A kit of 20 mm cubes needs a bearing that pupils can snap into a frame. Its housing is split at the middle plane; design the half-housing, of which two make a housing. The datum is the rotor's axis at that plane.
- Rotor: a drum 31 mm across, tapering by 0.6 degrees a side both ways from a central flange 34 mm across and 3 mm thick. On one side it stands 3.5 mm proud of the housing and carries a hub 19.8 mm square. It turns at up to 195 rpm and must not fall out.
- Frame: posts on two opposite sides, their faces 30.1 mm from the axis. Each offers windows 20 mm either side of the axis, 12.0 mm square behind a 3.9 mm border.
- Closed housing: three cells square and one thick.
- Screws: thread-forming, 2.2 x 13 mm, with heads 4.2 mm across and 1.8 mm high.
- Other cubes should plug into the corners.
- Load: about 1 N from a wheel, and pupils' hands.
- 16,000 half-housings a year.

If both halves can be the same piece, one mould does the work of two. So everything that pairs up sits opposite its partner: a screw well at 23 mm on one side and a pilot hole on the other, two pegs and two holes, and the snaps.

A snap split at the seam would have one finger on each shell, and its grip would depend on how well they line up. Each shell therefore carries two whole snaps along one side, on pads that reach 6 mm past the seam, and has notches for its partner's pads along the other.

The bore narrows from 31.4 to 31.2 mm with the drum's own taper, which keeps about 0.37 mm between them. A recess 34.3 mm across and 1.8 mm deep traps the flange with 0.3 mm each way along the axis. Across the axis the flange has 0.3 mm in all, so its rim touches before the drum does, and that is the rotor's play.

The shell is ABS, 60.2 x 59.8 x 9.9 mm, with 1.8 mm walls, a window in each corner of its face and half-windows along two edges.

The four face windows on the hub's side can't take a cube beside the brief's rotor. A cube there comes to 14.6 mm from the axis, but the drum that stands proud has a radius of 15.4 mm, so they collide by 0.8 mm. The windows can't move, as they lie on the grid. The rotor's designer is therefore asked to end the drum 0.6 mm inside the face, 4.1 mm lower than now, and to start the square hub there, with its top where it is. The hub's corners sweep only 14.0 mm, which leaves 0.6 mm beside the cube, and the drum stays 0.3 mm below it when the rotor floats outward. The half-housing suits that rotor as it is. Until the rotor has this change, only the other face and the edges take cubes.

The part in build123d (millimetres):

```python
"""Bearing shell."""

import math
from functools import cache
from build123d import *

GRID, BODY, WINDOW, DRAFT, LEAST_DRAFT = 20, 19.8, 12, 1, 0.6
HALF, SHOULDER, BAR = BODY / 2, GRID - BODY / 2, (BODY - WINDOW) / 2
MOUTH = WINDOW + 0.14
GROOVE = 0.6
GRID_LINE = 0.3
LEAD_IN = 0.4
RUN, FLOAT = 0.15, 0.3  # a side in a running fit; each way along an axle
SNAP_IN, SNAP_OUT, BARB, BARB_LAND, SNAP_LENGTH, ROOT = 4.75, 5.95, 0.4, 0.2, 5.7, 0.3
FINGER_FROM, FINGER_WIDTH, TAB_FROM, TAB_LENGTH = 0.2, 4.2, 1, 3.4  # offset, so that snaps on neighbouring faces pass each other
FINGER_TIP, SINK, SLIT = 5.65, 2.4, 1  # a finger is rooted under the shoulder, with a slit round it, and strains 1.1 %
BARB_FOOT, BARB_RAMP = BAR - 0.06, 60  # the ramp presses on the window's inner edge: about 11 N to snap on, 27 N to pull off
BARB_OUT, CREST = SNAP_OUT + BARB, BARB_FOOT + BARB / math.tan(math.radians(BARB_RAMP))
SNAP_PAD, PAD_WALL = (2 * BARB_OUT + SLIT + 0.2, WINDOW / 2), 3.5  # a snap of a split housing stands whole on a pad of one shell
WALL = 1.8
PILOT, CLEAR, HEAD_ROOM, BOSS, WELL, WELL_DEPTH = 1.85, 2.4, 4.8, 5, 7.4, 3.5
MODULE_X, MODULE_Y = 2 * (GRID + SHOULDER), 2 * (GRID + HALF)
CORNER_ROOM, CORNER_WALL, CORNER_CUT = 7.2, 1.5, 2.6
ROTOR_D = 31
ROTOR_FLANGE = (34, 3)
BEARING_SCREW, BEARING_PEG, PEG = 23, (4, 24), (2.4, 2)
X, Y, Z = Vector(1, 0, 0), Vector(0, 1, 0), Vector(0, 0, 1)
UP = (Align.CENTER, Align.CENTER, Align.MIN)


def lean(depth, angle=DRAFT):
    return depth * math.tan(math.radians(angle))


@cache
def taper(length, width, height, angle=DRAFT):
    """A drafted block that stands on z = 0 and narrows upward; a negative height hangs it below."""
    with BuildPart() as block:
        with BuildSketch():
            Rectangle(length, width)
        extrude(amount=abs(height), taper=angle)
    return block.part if height > 0 else block.part.rotate(Axis.X, 180)


@cache
def post(d, height, angle=LEAST_DRAFT):
    """A drafted round post or hole, d across at z = 0."""
    with BuildPart() as pin:
        Cone(d / 2, d / 2 - lean(abs(height), angle), abs(height), align=UP)
    return pin.part if height > 0 else pin.part.rotate(Axis.X, 180)


@cache
def lead_in():
    """The chamfer round a window's mouth, below z = 0."""
    return taper(MOUTH + 2 * LEAD_IN, MOUTH + 2 * LEAD_IN, -LEAD_IN - 0.1, 45)


@cache
def window(depth=HALF):
    """The grid's standard square opening, below z = 0."""
    with BuildPart() as opening:
        add(taper(MOUTH, MOUTH, -depth))
        add(lead_in())
    return opening.part


@cache
def groove(length, depth=GROOVE):
    """A V groove along x, below z = 0."""
    with BuildPart() as vee:
        with BuildSketch(Plane.YZ):
            Polygon((-depth, 0), (0, -depth), (depth, 0), align=None)
        extrude(amount=length / 2, both=True)
    return vee.part


@cache
def snap_side():
    """One side of a snap, at +x: a barbed finger that thickens to a filleted root under the shoulder at z = 0, and a guide tab."""
    inner, foot = lambda z: (SNAP_IN + lean(z, LEAST_DRAFT), z), BARB_OUT + SLIT / 2
    with BuildPart() as side:
        with BuildSketch(Plane.XZ.offset(-FINGER_FROM)):
            Polygon(inner(-SINK), (foot, -SINK), (foot, SLIT / 2 - SINK), (BARB_OUT, SLIT / 2 - SINK), (BARB_OUT, 0), (SNAP_OUT, LEAD_IN), (SNAP_OUT, BARB_FOOT),
                    (BARB_OUT, CREST), (BARB_OUT, CREST + BARB_LAND), (FINGER_TIP, SNAP_LENGTH), inner(SNAP_LENGTH), align=None)
            with Locations((foot, SLIT / 2 - SINK)):
                Circle(SLIT / 2, mode=Mode.SUBTRACT)
        extrude(amount=-FINGER_WIDTH)
        with Locations((0, FINGER_FROM + FINGER_WIDTH / 2, -SINK)):
            add(taper(GRID, FINGER_WIDTH, HALF, LEAST_DRAFT), mode=Mode.INTERSECT)
        with BuildPart() as tab:
            with BuildSketch(Plane.XZ):
                Polygon(inner(-ROOT), (SNAP_OUT, -ROOT), (SNAP_OUT, TAB_LENGTH), inner(TAB_LENGTH), align=None)
            extrude(amount=HALF)
            with Locations((0, -(TAB_FROM + SNAP_OUT) / 2, -ROOT)):
                add(taper(GRID, SNAP_OUT - TAB_FROM + 2 * lean(ROOT, LEAST_DRAFT), HALF, LEAST_DRAFT), mode=Mode.INTERSECT)
            top = tab.edges().group_by(Axis.Z)[-1]
            chamfer([top.sort_by(Axis.X)[-1], top.sort_by(Axis.Y)[0]], LEAD_IN)
    return side.part


@cache
def snap():
    """A snap that points up from z = 0, its fingers at +x and -x."""
    with BuildPart() as both:
        with PolarLocations(0, 2):
            add(snap_side())
    return both.part


@cache
def snap_relief():
    """The pockets in which a snap's fingers are rooted, below z = 0."""
    with BuildPart() as pockets:
        with PolarLocations(0, 2):
            with Locations(((SNAP_IN + BARB_OUT) / 2, (MOUTH / 2 - TAB_FROM) / 2)):
                add(taper(BARB_OUT - SNAP_IN + 2 * SLIT, MOUTH / 2 + TAB_FROM, -SINK, LEAST_DRAFT))
    return pockets.part


def add_snap():
    """Roots a snap in the part that is being built, at each of its present locations."""
    add(snap_relief(), mode=Mode.SUBTRACT)
    add(snap())


def seat(origin, out, fingers=Z):
    """A face of the grid: z points out of it, and x to a finger of the snap on it."""
    return Plane(Vector(origin), x_dir=fingers, z_dir=out).location


MODULE_CORNERS = [(x, y) for x in (1, -1) for y in (1, -1)]
MODULE_SNAPS = [seat((MODULE_X / 2, y * GRID), X, Y) for y in (1, -1)]
SHELL_WELL = (HALF - WELL_DEPTH, WELL_DEPTH)


@cache
def edge_window():
    """The upper half of a window in a module's edge at +y, open to the seam at z = 0."""
    with BuildPart() as notch:
        with Locations((0, MODULE_Y / 2 - BAR / 2)):
            add(taper(MOUTH + 0.1, 2 * BAR, MOUTH / 2, LEAST_DRAFT))
        with Locations(seat((0, MODULE_Y / 2), Y)):
            add(lead_in())
    return notch.part


def grid_lines():
    """The lines between the cells on a module's face."""
    return [Rot(0, 0, turn) * Pos(0, GRID / 2, HALF) * groove(MODULE_X + 1, GRID_LINE) for turn in (0, 90, 180, 270)]


@cache
def module_shell():
    """Half a module above z = 0: a socket cell at each corner, two snaps on pads at +x, and notches for the other half's pads at -x."""
    near = GRID - CORNER_ROOM
    with BuildPart() as shell:
        add(taper(MODULE_X, MODULE_Y, HALF, LEAST_DRAFT))
        arm = 2 * (near - CORNER_WALL)
        add(taper(MODULE_X - 2 * WALL, arm, HALF - WALL, LEAST_DRAFT), mode=Mode.SUBTRACT)
        add(taper(arm, MODULE_Y - 2 * WALL, HALF - WALL, LEAST_DRAFT), mode=Mode.SUBTRACT)
        far, side = MODULE_X / 2 - PAD_WALL, GRID + WINDOW / 2
        with BuildSketch():
            Polygon((near + CORNER_CUT, near), (far, near), (far, side), (near, side), (near, near + CORNER_CUT), align=None)
        pocket = extrude(amount=WINDOW / 2, taper=LEAST_DRAFT, mode=Mode.SUBTRACT)
        other = mirror(pocket, Plane.YZ, mode=Mode.SUBTRACT)
        mirror([pocket, other], Plane.XZ, mode=Mode.SUBTRACT)
        with Locations(*[Pos(x * GRID, 0) * Rot(0, 0, 90 - 90 * y) for x, y in MODULE_CORNERS]):
            add(edge_window(), mode=Mode.SUBTRACT)
        for y in (GRID, -GRID):
            with Locations((MODULE_X / 2 - PAD_WALL / 2, y)):
                add(taper(PAD_WALL, SNAP_PAD[0], -SNAP_PAD[1], LEAST_DRAFT))
            with Locations((PAD_WALL / 2 - MODULE_X / 2, y)):
                add(taper(PAD_WALL + 0.2, SNAP_PAD[0] + 0.2, SNAP_PAD[1] + 0.1, LEAST_DRAFT), mode=Mode.SUBTRACT)
        with Locations(*MODULE_SNAPS):
            add_snap()
    return shell.part


def corner_windows(rows=(1, -1)):
    return [Pos(x * GRID, y * GRID, HALF) for x, y in MODULE_CORNERS if y in rows]


@cache
def screw_well(floor, depth):
    """A screw's counterbore, down from z = 0, and the clearance hole through its floor."""
    with BuildPart() as well:
        add(post(HEAD_ROOM + 2 * lean(depth, LEAST_DRAFT), -depth))
        add(post(CLEAR + 2 * lean(depth + floor, LEAST_DRAFT), -depth - floor))
    return well.part


@cache
def make_bearing_shell():
    """Two of these, face to face, trap the rotor's flange."""
    with BuildPart() as shell:
        add(module_shell())
        with Locations((0, 0, HALF - WALL)):
            add(post(ROTOR_FLANGE[0] + 2 * WALL, WALL - HALF))
            with Locations((BEARING_SCREW, 0)):
                add(post(WELL + WALL, WALL - HALF))
            with Locations((-BEARING_SCREW, 0), *[(x * BEARING_PEG[0], -x * BEARING_PEG[1]) for x in (1, -1)], *[(x * BEARING_PEG[0], x * BEARING_PEG[1]) for x in (1, -1)]):
                add(post(BOSS, WALL - HALF))
        add(post(ROTOR_D + 2 * RUN + 0.1, HALF), mode=Mode.SUBTRACT)
        Cylinder(ROTOR_FLANGE[0] / 2 + RUN, ROTOR_FLANGE[1] + 2 * FLOAT, mode=Mode.SUBTRACT)
        add(grid_lines(), mode=Mode.SUBTRACT)
        with Locations(*corner_windows()):
            add(window(BAR + 0.5), mode=Mode.SUBTRACT)
        with Locations((BEARING_SCREW, 0, HALF)):
            add(screw_well(*SHELL_WELL), mode=Mode.SUBTRACT)
        with Locations((-BEARING_SCREW, 0)):
            add(post(PILOT, HALF - WALL), mode=Mode.SUBTRACT)
        for way in (1, -1):
            with Locations((BEARING_PEG[0], way * BEARING_PEG[1])):
                add(post(PEG[0], -PEG[1]))
            with Locations((-BEARING_PEG[0], way * BEARING_PEG[1])):
                add(post(PEG[0] + 0.1, PEG[1] + 0.5), mode=Mode.SUBTRACT)
    return shell.part


result = make_bearing_shell()
```
